- Filter cloth for the sloping roof of a pool robot's debris basket.
- Must hold back particles of 200 µm and pass water freely.
- Datum: centre of the roof, measured in its plane; u along the slope, v across.
- Basket frame: injection-moulded glass-filled polypropylene, roof 2.8 mm thick. Its eight windows lie within u ±45 and v ±100 mm, with bars about 5 mm wide between them.
- Two sliding handle posts cross the roof at u −9.9, v ±51, in 9.8 mm bores. Round each bore the roof has a solid disc about 18 mm across, wider than the bars that meet there.
- Load: suction through a layer of wet debris, up to 1.5 kg in the basket.
- Chlorinated water; rinsed with a hose.
- 60,000 a year.

Polyester mesh with 180 µm openings keeps the required particles and stands being rinsed. It is flat, so a steel-rule die cuts it in one stroke.

One panel covers all eight windows. Eight small pieces would each need placing, and each would have its own edges to leak. The bars between the windows support the single sheet against suction.

The panel measures about 96 × 206 mm, roughly 3 mm past the outer windows on every side. The frame is moulded over that margin, which holds the cloth without glue or a clamping ring.

Two 14.4 mm holes let the handle posts through. They leave about 2 mm round each bore, so the cut edge lies in plastic and the post never rubs on cloth. The sheet is 0.3 mm thick.

The part in build123d (millimetres):

```python
"""Top mesh."""

import math
from build123d import *

SIDES = (-1, 1)                      # right, left
BASKET_SLOPE = 24
MULLION, MESH_T, MESH_LAP = 51, 0.3, 3
HANDLE_X = -9
UP = (0, 0, 1)
CUT = Mode.SUBTRACT


def polar(r, angle):
    return r * math.cos(math.radians(angle)), r * math.sin(math.radians(angle))


ROOF_WINDOWS = [(-41, -11.5), (-6.5, 41)]
COLUMNS = [(s * a, s * b) for s in SIDES for a, b in ((2.2, MULLION - 2.2), (MULLION + 2.2, 100))]


def mesh_panel(corners, holes=()):
    """Polyester mesh of 180 microns, die cut."""
    with BuildPart() as mesh:
        with BuildSketch():
            Polygon(*corners, align=None)
            for spot in holes:
                with Locations(spot):
                    Circle(7.2, mode=CUT)
        extrude(amount=MESH_T, dir=UP)
    return mesh.part


along = lambda x: x / polar(1, BASKET_SLOPE)[0]
half, x0, x1 = COLUMNS[-1][1] + MESH_LAP, along(ROOF_WINDOWS[0][0]) - MESH_LAP, along(ROOF_WINDOWS[1][1]) + MESH_LAP

result = mesh_panel([(x0, -half), (x1, -half), (x1, half), (x0, half)], [(along(HANDLE_X), s * MULLION) for s in SIDES])
```
